- Last gear of an AGV wheel drive; it turns the axle. Datum: its seat on the rear spacer ring, z toward the wheel.
- Driven by a 14-tooth helical pinion 48.53 mm away: module 1.25, 15 degrees right-hand, 20 degree pressure angle, profile shift +0.4, teeth from z -2 to 11. Reduction 4.36:1.
- Axle: 20.03 mm seat up to a collar at z 16; key 6 wide, 14 long, centred at z 8.2.
- Case: round wall at radius 41, floor at z -3, and a bearing boss 48 across up to z -1.
- A bevel wheel of radius 30.7 turns on the pinion's shaft from z 11 upward.
- 28 N m peak, both directions, in fluid grease.
- Yearly need: 500.

The ratio sets 61 teeth. A profile shift of -0.4 balances the pinion's and keeps the centre distance. The tips reach radius 40.2, which leaves 0.8 mm to the case wall.

At 28 N m the teeth carry 28 / 0.0395 = 709 N, so a 12 mm face in case-hardened 16MnCr5 is ample. The blank is turned, broached and hobbed, then hardened and ground in its bore.

The neighbours shape the rest. A dish 54 mm across and 2 mm deep lets the rear face pass over the case's boss. On the other side the teeth stop at z 10, 1 mm under the bevel wheel. The hub beyond them is 33 mm across, because the bevel wheel's rim comes within 17.8 mm of the axle; 1.3 mm remains. That hub still has at least 3.3 mm of steel round the keyway and runs to the collar. A 0.03 mm press fit backs up the key.

The part in build123d (millimetres):

```python
"""Output gear. Its seat on the spacer ring, the brief's z = 0, lies at z = 16 here."""

import math
from build123d import *

LEAD_IN = 0.5
KEYWAY = {2: (1.2, 1), 5: (3, 2.3), 6: (3.5, 2.8)}  # DIN 6885 by width: depth in shaft, in hub
B6203 = (17, 40, 12)
OUTPUT_SPACER = (17, 24, 1)
PRESSURE_ANGLE = 20
MODULE = 1.25
HELIX = 15
GEAR_TEETH = 61
SHIFT = 0.4
BACKLASH = 0.06
GEAR_Z = 14
GEAR_W = 12
JOINT_Z = 53
REAR_BEARING_Z = 3
REAR_BOSS_Z = REAR_BEARING_Z + B6203[2]
GEAR_HUB_Z, GEAR_HUB_L, GEAR_HUB_D, GEAR_BORE, GEAR_DISH_D = REAR_BOSS_Z + OUTPUT_SPACER[2], 16, 33, 20, 54
OUTPUT_KEY = (6, 14, GEAR_HUB_Z + 8.2, GEAR_BORE)  # width, length, middle, shaft


def polar(r, angle):
    return r * math.cos(math.radians(angle)), r * math.sin(math.radians(angle))


def eased(before, corner, after):
    """The points that stand for a corner: itself, the two ends of its chamfer, or three points on its rounding."""
    at, size = Vector(corner[:2]), corner[2] if len(corner) == 3 else 0
    if not size:
        return [at]
    back, on = ((Vector(c[:2]) - at).normalized() for c in (before, after))
    if size > 0:
        return [at + back * size, at + on * size]
    half = math.radians(back.get_angle(on)) / 2
    reach = -size / math.tan(half)
    return [at + back * reach, at + (back + on).normalized() * (size - size / math.sin(half)), at + on * reach]


def outline(corners, plane=Plane.XY):
    """A closed outline. A corner is (u, v), or (u, v, size): chamfered, or rounded if the size is negative."""
    runs = [eased(corners[k - 1], corner, corners[(k + 1) % len(corners)]) for k, corner in enumerate(corners)]
    with BuildSketch(plane) as sketch:
        with BuildLine():
            for run, following in zip(runs, runs[1:] + runs[:1]):
                if len(run) == 3:
                    ThreePointArc(*run)
                elif len(run) == 2:
                    Line(*run)
                Line(run[-1], following[0])
        make_face()
    return sketch.sketch


def section(corners):
    """Half section (radius, z) of a turned piece."""
    return outline(corners, Plane.XZ)


def keyway_reach(key):
    return key[3] / 2 + KEYWAY[key[0]][1]


def hub_keyway(key):
    with BuildSketch() as way:
        Rectangle(keyway_reach(key), key[0], align=(Align.MIN, Align.CENTER))
    return way.sketch


def pitch_radius(teeth):
    return MODULE * teeth / 2 / math.cos(math.radians(HELIX))


def tip_radius(teeth, shift):
    return pitch_radius(teeth) + MODULE * (1 + shift)


def helix_lead(teeth):
    return 2 * math.pi * pitch_radius(teeth) / math.tan(math.radians(HELIX))


def helical_teeth(teeth, shift, hand, width):
    """Toothed cylinder from z = GEAR_Z, where a tooth points along +X."""
    r, slope = pitch_radius(teeth), math.tan(math.radians(PRESSURE_ANGLE))
    transverse = math.atan(slope / math.cos(math.radians(HELIX)))
    base, root, tip = r * math.cos(transverse), r - MODULE * (1.25 - shift), tip_radius(teeth, shift)
    involute = lambda a: math.tan(a) - a
    half = lambda at: math.degrees((math.pi / 2 + 2 * shift * slope) / teeth - BACKLASH / 2 / r + involute(transverse) - involute(math.acos(min(base / at, 1))))
    low = max(base, root)
    radii = [low + (tip - low) * k / 4 for k in range(5)]
    radii = [root, *radii] if root < base else radii
    with BuildSketch(Plane.XY.offset(GEAR_Z)) as wheel:
        with BuildLine():
            for k in range(teeth):
                a = k * 360 / teeth
                Spline(*[polar(at, a - half(at)) for at in radii])
                ThreePointArc(polar(tip, a - half(tip)), polar(tip, a), polar(tip, a + half(tip)))
                Spline(*[polar(at, a + half(at)) for at in radii[::-1]])
                Line(polar(root, a + half(root)), polar(root, a + 360 / teeth - half(root)))
        make_face()
    return Solid.extrude_linear_with_rotation(wheel.sketch.face(), (0, 0, GEAR_Z), (0, 0, width), hand * 360 * width / helix_lead(teeth))


def output_gear_corners(rim):
    bore, end = GEAR_BORE / 2, GEAR_HUB_Z + GEAR_HUB_L
    return [(bore, GEAR_HUB_Z, 0.3), (GEAR_DISH_D / 2, GEAR_HUB_Z, -1), (GEAR_DISH_D / 2, GEAR_Z), (rim, GEAR_Z), (rim, GEAR_Z + GEAR_W),
            (GEAR_HUB_D / 2, GEAR_Z + GEAR_W, -1), (GEAR_HUB_D / 2, end, LEAD_IN), (bore, end, LEAD_IN)]


with BuildPart() as gear:
    add(helical_teeth(GEAR_TEETH, -SHIFT, -1, GEAR_W))
    Hole(GEAR_DISH_D / 2 + 1)
    revolve(section(output_gear_corners(GEAR_DISH_D / 2 + 2)), Axis.Z)
    extrude(hub_keyway(OUTPUT_KEY), JOINT_Z, mode=Mode.SUBTRACT)

result = gear.part
```
